This part carries the prongs and edge grip of a hand for 152 mm photomasks. Positions: forward from the wrist axis, sideways from the middle, up from the wrist plate's top.

- Wrist plate, below: 80 mm wide, ends at 216. Screws at 116 (±30) and 210 (±14); 3 mm dowel holes at 209 on the middle line and at 116, 21 aside.
- Two steel prongs, 7 × 4 mm, at ±70 from 186 forward, tops at height 0.5. Each carries 2 N at 381.
- Mask: rear edge at 228.2 to 229, heights 1.5 to 7.85.
- Two pushers, 7 mm wide, at ±63.5. They hang from a yoke on two 40 mm rails at ±30, centred at 185, and end 0.5 above the rails' seat.
- Air cylinder, 22 × 28 mm, front at 160.
- A harness duct behind, ending at 107.8. The cylinder's hose and all leads pass into it within 12 mm of the middle.
- Two mask sensors, 16 × 18 mm, from ±69 to ±85, front at 226, undersides at height 3. Their 1.7 mm leads run to the middle.
- A cover closes the top.
- Prongs, their pads and pushers are earthed through this part to the wrist plate, to keep charge off the mask.

Isopropanol wiping; 200 a year, no moulds.

The prongs' direction, the rails and the mask's height all meet in this part, so it is one plate of 6061-T6, milled from both faces and anodised. The anodised coat insulates, so the threads for the wrist plate's, prongs' and rails' screws must be masked: these screws carry the earth.

It is 6 mm thick, with the works sunk to a 3 mm floor. Rails on that floor let the pushers reach down to 3.5 mm, where they meet 7.85 − 3.5 = 4.35 mm of the mask's edge. On the plate's top they would meet only 1.35 mm.

Underneath, each prong lies in a seat 0.5 mm deep with 0.02 mm of play per side, over 40 mm. Its tip can therefore swing about 0.04/40 × 175 = 0.18 mm before the screws are tight. At the front screw, 204 mm forward, the load is small: 2 N × 0.177 m = 0.35 N m per prong.

The front stops at 226 mm, 2.2 mm short of the mask. The plate is 176 mm wide, which leaves 2.8 mm of metal outside the sensors' seats. Slanting grooves, 2 mm wide and 1.7 mm deep, take their leads, and the cover shuts them in. Two pressed dowels locate the plate on the wrist plate.

The part in CadQuery (millimetres):

```python
"""Gripper base."""

import math
import cadquery as cq

PEG_PRESS = 0.02
PIN_PLAY = 0.02  # on each side of a prong in its seat
HAND_FRONT = -216
GRIPPER_T = 6
GRIPPER_BACK = -108
GRIPPER_FRONT = -226
GRIPPER_EDGE = [(45, GRIPPER_BACK), (88, -171), (88, GRIPPER_FRONT), (61, GRIPPER_FRONT), (34, HAND_FRONT)]
GRIPPER_FLOOR = 3
WAY_W = 24
PUSHER_WAY_W = 8
WORKS_X, WORKS_Y, WORKS_CORNER, SLIDE_BAY = 42, (-202, -124), 5, (20, -208)  # pocket in the base, and the corner of its two bays for the slides
LEAD_WAY, LEAD_GROOVE, GRIPPER_DOWELS = [(38, -127), (79, -195)], (2, 1.7), [(0, -209), (21, -116)]  # the cover shuts each sensor's lead into a groove
PRONG_X = 70
PRONG_W = 7
PRONG_SEAT = 0.5
PRONG_ROOT = -186
PRONG_END = -384
EYE_X, EYE_CAP = 79, (12, 18, 10.5)
EYE = (16, 18, 4.5)
EYE_SEAT = 3
EYE_LEAD_W = 10
PUSHER_X = 63.5
SLIDE_X = 30
SLIDE_Y = -185
YOKE_BAR = (-204, -192)
CYLINDER_Y = -160
CYLINDER = (22, 28, 12)
SIDES = (-1, 1)
CLEAR = {3: 3.4}


def both(*points):
    return [(s * x, y) for x, y in points for s in SIDES]


EYE_Y = GRIPPER_FRONT + EYE[1] / 2
GRIPPER_SCREWS = both((30, -116), (14, -210))
GRIPPER_COVER_SCREWS = both((52, -126), (82, -178))
PRONG_SCREWS = both((PRONG_X, PRONG_ROOT - 6), (PRONG_X, PRONG_ROOT - 18))
EYE_SCREWS = both((EYE_X, EYE_Y - 4.5), (EYE_X, EYE_Y + 4.5))
SLIDE_SCREWS = both((SLIDE_X, SLIDE_Y - 15), (SLIDE_X, SLIDE_Y + 15))
CYLINDER_SCREWS = both((7.5, CYLINDER_Y + CYLINDER[1] / 2))


def oblong(x, y, z, height, r=0):
    """A block between two x and two y, standing on z, with its upright edges rounded by r."""
    block = (
        cq.Workplane("XY", origin=(sum(x) / 2, sum(y) / 2, z))
        .rect(abs(x[1] - x[0]), abs(y[1] - y[0]))
        .extrude(height)
    )
    return block.edges("|Z").fillet(r) if r else block


def near(edge, points, reach):
    c = edge.Center()
    return any(math.dist((c.x, c.y), p) < reach for p in points)


def holes(d, points):
    return cq.Workplane("XY").pushPoints(points).circle(d / 2).extrude(GRIPPER_T)


rounded = both(GRIPPER_EDGE[1], GRIPPER_EDGE[4])
base = (
    cq.Workplane("XY")
    .polyline([(-x, y) for x, y in GRIPPER_EDGE] + GRIPPER_EDGE[::-1])
    .close()
    .extrude(GRIPPER_T)
    .edges("|Z")
    .filter(lambda e: near(e, rounded, 1))
    .fillet(5)
)

base = base.cut(oblong((-WORKS_X, WORKS_X), WORKS_Y, GRIPPER_FLOOR, GRIPPER_T, WORKS_CORNER))
base = base.cut(oblong((-WAY_W / 2, WAY_W / 2), (CYLINDER_Y, 0), GRIPPER_FLOOR, GRIPPER_T))
for s in SIDES:
    base = base.cut(oblong((s * SLIDE_BAY[0], s * WORKS_X), (SLIDE_BAY[1], SLIDE_Y), GRIPPER_FLOOR, GRIPPER_T, WORKS_CORNER))
    base = base.cut(
        oblong(
            (s * PUSHER_X - PUSHER_WAY_W / 2, s * PUSHER_X + PUSHER_WAY_W / 2),
            (PRONG_END, YOKE_BAR[1] + PUSHER_WAY_W / 2),
            GRIPPER_FLOOR,
            GRIPPER_T,
            3,
        )
    )

# seats that locate the prongs
for s in SIDES:
    base = base.cut(
        oblong(
            (s * PRONG_X - PRONG_W / 2 - PIN_PLAY, s * PRONG_X + PRONG_W / 2 + PIN_PLAY),
            (PRONG_END, PRONG_ROOT + 3),
            0,
            PRONG_SEAT,
            3,
        )
    )

outer = EYE_X + EYE_CAP[0] / 2
for s in SIDES:
    base = base.cut(
        oblong(
            (s * (outer - EYE[0] - 0.2), s * (outer + 0.2)),
            (PRONG_END, GRIPPER_FRONT + EYE[1] + 1),
            GRIPPER_T - EYE_SEAT,
            EYE_SEAT,
            2,
        )
    )
    # room for the lead
    base = base.cut(
        oblong(
            (s * EYE_X - EYE_LEAD_W / 2, s * EYE_X + EYE_LEAD_W / 2),
            (GRIPPER_FRONT, LEAD_WAY[1][1] + 2),
            GRIPPER_T - EYE_SEAT,
            EYE_SEAT,
            2,
        )
    )

(x0, y0), (x1, y1) = LEAD_WAY
lead_angle = math.degrees(math.atan2(y1 - y0, x1 - x0))
for s in SIDES:
    base = base.cut(
        cq.Workplane("XY", origin=(s * (x0 + x1) / 2, (y0 + y1) / 2, GRIPPER_T))
        .slot2D(math.dist(*LEAD_WAY) + LEAD_GROOVE[0], LEAD_GROOVE[0], s * lead_angle)
        .extrude(-LEAD_GROOVE[1])
    )

base = base.cut(holes(CLEAR[3], GRIPPER_COVER_SCREWS))
base = base.cut(holes(3 - PEG_PRESS, GRIPPER_DOWELS))
base = base.cut(holes(3, GRIPPER_SCREWS))
base = base.cut(holes(2.5, PRONG_SCREWS + CYLINDER_SCREWS))
base = base.cut(holes(2, EYE_SCREWS + SLIDE_SCREWS))

result = base
```
